Under the clamp of a waterjet cutting head, a nut has to pull the mixing body's shoulder down onto the clamp. The body has an M24 × 1.5 thread that runs from 1.5 to 10 mm below the clamp's underside. The clamp's bore is Ø30, so the nut must bear outside that.

The body's nose carries a second nut, Ø25, which starts 11 mm below the clamp. The clamp's underside is 61 mm up the jet from the cut point on the plate, and the jet leans up to 60°; keep 5 mm clear of the plate. The jet pushes up with 54 N, and a snag can tip the head with 64 N m. Spray and garnet all day. It must come off with a hand tool in little side room. 40 a year.

What limits this nut is the plate at full lean. With Ø45 and 10 mm of thickness, its lowest edge is 52 × cos 60° − 22.5 × sin 60° = 6.5 mm above it. At Ø50 only about 4 mm would be left.

Inside the 1 mm chamfer it bears on Ø43 over the clamp's Ø30 bore, which is roughly 700 mm². The 10 mm thickness covers the whole 8.5 mm of thread and leaves 1 mm to the nut below. A tipping moment of 64 N m at 21.5 mm radius pulls with 3 kN, or about 10 MPa in the thread.

Four radial holes, Ø4 × 5 deep, take a pin spanner from the side and leave 5.5 mm of wall to the thread. Turned 316 resists the spray; the nut is threaded and parted off, then drilled.

The model, in FreeCAD:

```python
"""Ring nut."""

import FreeCAD as App
import Part
from FreeCAD import Vector

MIXER_RING_THREAD = 24
RING_NUT_D, RING_NUT_T = 45, 10


def radial(r, angle, z):
    """On a round face, looking outward."""
    turn = App.Placement(Vector(0, 0, 0), App.Rotation(Vector(0, 0, 1), angle))
    return turn * App.Placement(Vector(r, 0, z), App.Rotation(Vector(0, 1, 0), 90))


def corners(profile):
    """The (radius, height) points of a turned section, with its chamfers cut."""
    points = [Vector(p[0] / 2, 0, p[1]) for p in profile]
    out = []
    for k, (point, given) in enumerate(zip(points, profile)):
        if len(given) == 2:
            out.append(point)
        else:
            out += [point + (other - point).normalize() * given[2] for other in (points[k - 1], points[(k + 1) % len(points)])]
    return out


def section(profile):
    points = corners(profile)
    return Part.Face(Part.makePolygon(points + points[:1]))


def hole(d, depth, place):
    return Part.makeCylinder(d / 2, depth, Vector(0, 0, -depth)).transformed(place.toMatrix())


RING_NUT = [(MIXER_RING_THREAD, -RING_NUT_T), (RING_NUT_D, -RING_NUT_T, 1), (RING_NUT_D, 0, 1), (MIXER_RING_THREAD, 0)]
RING_NUT_PINS = [radial(RING_NUT_D / 2, 90 * k, -RING_NUT_T / 2) for k in range(4)]

nut = section(RING_NUT).revolve(Vector(0, 0, 0), Vector(0, 0, 1), 360)
nut = nut.cut([hole(4, 5, pin) for pin in RING_NUT_PINS])

result = nut
Part.show(result)
```
